A rotary gas joint hangs under the turning ring of a cutting head, and this piece connects the two. The ring above has a 50 mm bore through a 6 mm web and will take four M5 screws on a 65 mm circle, at angles still open; from below come a brass ring, 58 mm across with a spigot 47.96 mm in diameter and 2 mm high, and four M5 tie rods at 90° on a 65 mm circle, each pulling 2 kN. Fixed feed tubes pass through the middle within 15.8 mm of the axis and must not be touched, no gas wets the piece, there is at most 25 mm of height between its two neighbours' faces, and the shop will make 30 a year.

With no oxygen contact, the head can be aluminium, turned from 6061-T6 bar and anodised. It is a 78 mm flange, 22 mm high, which leaves 4 mm of metal outside the M5 threads.

A 49.96 mm spigot, 5 mm long, centres it in the ring and stops 1 mm short of the web's far side. A 48 mm socket, 2.2 mm deep, receives the brass ring's spigot with 0.2 mm to spare at its end. The 36 mm bore stays 2.2 mm clear of the tubes.

Tie rods enter from below and screws from above, both with 10 mm of engagement. Each hole is drilled 12.8 mm deep before its point; in line, two would need 25.6 mm and meet inside the 22 mm flange. I turn one set 25° from the other, which leaves about 9 mm between threads.

The model, in CadQuery:

```python
"""Union head. z runs up the axis: the brass ring's face is at z = 662, the turning ring's at z = 684."""

import cadquery as cq

SLIP = 0.04
PITCH = {3: 0.5, 4: 0.7, 5: 0.8, 6: 1, 8: 1.25}

RING_Z = 684
RING_WEB = 690
UNION_FLANGE_R = 39
UNION_HEAD_Z = 662
UNION_PILOT_R = 24
TIE_R = 32.5
TIE_BEARING = 175
TIE_Z = (533, 672)
UNION_SCREW_M = 5
UNION_SCREW_LENGTH = 16
EDGE = 0.5  # lead-in chamfer on the outside corners

spigot_r = 25 - SLIP / 2
spigot_z = RING_WEB - 1
bore_r = 18
pilot_z = UNION_HEAD_Z + 2.2


def blind_thread(mouths, m, engaged):
    """Blind threaded holes that end in the drill's point, one down from each mouth."""
    pitch = PITCH[m]
    d = round(m - pitch, 1)
    thread, depth = engaged + 1.5 * pitch, engaged + 3.5 * pitch
    hole = (
        cq.Workplane("XZ")
        .polyline([(0, 0), (m / 2, 0), (m / 2, -thread), (d / 2, -thread), (d / 2, -depth), (0, -depth - 0.3 * d)])
        .close()
        .revolve(360, (0, 0, 0), (0, 1, 0))
        .val()
    )
    return mouths.eachpoint(lambda loc: hole.moved(loc), True)


body = (
    cq.Workplane("XZ")
    .moveTo(UNION_PILOT_R + EDGE, UNION_HEAD_Z)
    .lineTo(UNION_FLANGE_R - EDGE, UNION_HEAD_Z)
    .lineTo(UNION_FLANGE_R, UNION_HEAD_Z + EDGE)
    .lineTo(UNION_FLANGE_R, RING_Z - EDGE)
    .lineTo(UNION_FLANGE_R - EDGE, RING_Z)
    .lineTo(spigot_r, RING_Z)
    .lineTo(spigot_r, spigot_z - EDGE)
    .lineTo(spigot_r - EDGE, spigot_z)
    .lineTo(bore_r + EDGE, spigot_z)
    .lineTo(bore_r, spigot_z - EDGE)
    .lineTo(bore_r, pilot_z + EDGE)
    .lineTo(bore_r + EDGE, pilot_z)
    .lineTo(UNION_PILOT_R, pilot_z)
    .lineTo(UNION_PILOT_R, UNION_HEAD_Z + EDGE)
    .close()
    .revolve(360, (0, 0, 0), (0, 1, 0))
)

# Union screws, from the turning ring's side
union_mouths = cq.Workplane("XY", origin=(0, 0, RING_Z)).polarArray(TIE_R, TIE_BEARING + 25, 360, 4)
body = body.cut(blind_thread(union_mouths, UNION_SCREW_M, UNION_SCREW_LENGTH - (RING_WEB - RING_Z)))

# Ties, from below: bearings run the other way round there
underside = cq.Plane(origin=(0, 0, UNION_HEAD_Z), xDir=(1, 0, 0), normal=(0, 0, -1))
tie_mouths = cq.Workplane(underside).polarArray(TIE_R, -TIE_BEARING, 360, 4)
body = body.cut(blind_thread(tie_mouths, 5, TIE_Z[1] - UNION_HEAD_Z))

result = body
```
